Two springs stand end to end round a car damper, and this piece joins them. Take the main spring's end face as the datum. On that side is a spring of 60 mm bore, 83 mm outside, in 11.5 mm round wire. On the other is a flat-wire helper of 60 mm bore and 78 mm outside, its wire's corners rounded to 1.2 mm. The helper closes solid to 10.4 mm under the car's weight, and the collar at its far end reaches 3 mm into it. Up to 9 kN then passes straight through. The piece slides along a hard-anodised M52 thread at every large wheel movement, in grit and spray, and must also pass over a 52 mm flange when springs are changed. Yearly need: 400.

Both springs have to stay centred while the piece rubs on a thread, so I turn it from 7075 tube and hard anodise it 30 microns thick.

The flange is 78 mm across, to match the helper, and 4 mm thick. With the helper solid it is squeezed between two springs and hardly bent: 9,000 N over 1,951 mm² is 4.6 MPa.

The spigots are 58.8 mm, 0.6 mm clear of the springs all round. The one in the main spring is 7 mm long and stays within the end turn. The one in the helper is 6.5 mm: with the collar's 3 mm that makes 9.5 mm, so the ends don't meet when the helper is solid at 10.4 mm. On the helper's side a root fillet of 0.8 mm stays inside the flat wire's rounded corner, except near the wire's tip, where grinding the end flat takes that corner away. The main spring's ground end has no such corner: there the same fillet would run out to 60.4 mm, 0.2 mm a side under the edge of the spring's 60 mm bore, and the spring would sit on the fillet and not flat on the flange. A 0.5 mm fillet ends at 59.8 mm, but the spring has 0.6 mm of play and would climb it after 0.1 mm. So I turn a groove into the spigot's root there, 1 mm wide and 0.5 mm deep. Its 0.3 mm corner ends at 58.4 mm, inside the spigot's 58.8 mm, and the spring sits flat even when it is pushed against the spigot. The helper's side needs the same groove for the sake of that ground tip, before the piece is made; the model below still has the 0.8 mm fillet there. The 52.6 mm bore clears tube and flange by 0.3 mm a side and leaves a 3.1 mm wall, 2.6 mm at the groove.

The part in FreeCAD (millimetres):

```python
"""Spring coupler. Z = 0 is the flange's face on the helper; the main spring's end face is at Z = 4, and that spring lies towards +Z."""

import FreeCAD as App
import Part
from FreeCAD import Vector

EDGE = 0.5
HELPER_D = 78
COUPLER_T = 4
SPIGOT_D = 58.8
SPIGOT_L = 7
SPIGOT_ROOT = 0.8  # fillet on the helper's side
GROOVE_W = 1  # root groove on the main spring's side
GROOVE_DEPTH = 0.5
GROOVE_R = 0.3
HELPER_SPIGOT = 6.5
COUPLER_BORE = 52.6

length = HELPER_SPIGOT + COUPLER_T + SPIGOT_L


def circles(shape):
    return [e for e in shape.Edges if isinstance(e.Curve, Part.Circle)]


flange = Part.makeCylinder(HELPER_D / 2, COUPLER_T)
flange = flange.makeChamfer(EDGE, circles(flange))
spigot = Part.makeCylinder(SPIGOT_D / 2, length, Vector(0, 0, -HELPER_SPIGOT))
bore = Part.makeCylinder(COUPLER_BORE / 2, length, Vector(0, 0, -HELPER_SPIGOT))

coupler = flange.fuse(spigot).cut(bore)
ends = [
    e
    for e in circles(coupler)
    if e.Curve.Center.z < -HELPER_SPIGOT + 0.01 or e.Curve.Center.z > COUPLER_T + SPIGOT_L - 0.01
]
coupler = coupler.makeChamfer(EDGE, ends)

# The circle where the helper's spigot meets the flange
reach = SPIGOT_D / 2 + 1
root = [e for e in circles(coupler) if abs(e.Curve.Center.z) < 0.01 and e.Curve.Radius < reach]
coupler = coupler.makeFillet(SPIGOT_ROOT, root)

# The main spring's end has a square inner edge, so a groove takes the place of a fillet there
groove = Part.makeCylinder(reach, GROOVE_W, Vector(0, 0, COUPLER_T)).cut(
    Part.makeCylinder(SPIGOT_D / 2 - GROOVE_DEPTH, GROOVE_W, Vector(0, 0, COUPLER_T))
)
groove = groove.makeFillet(GROOVE_R, [e for e in circles(groove) if e.Curve.Radius < SPIGOT_D / 2])

coupler = coupler.cut(groove)

result = coupler
Part.show(result)
```
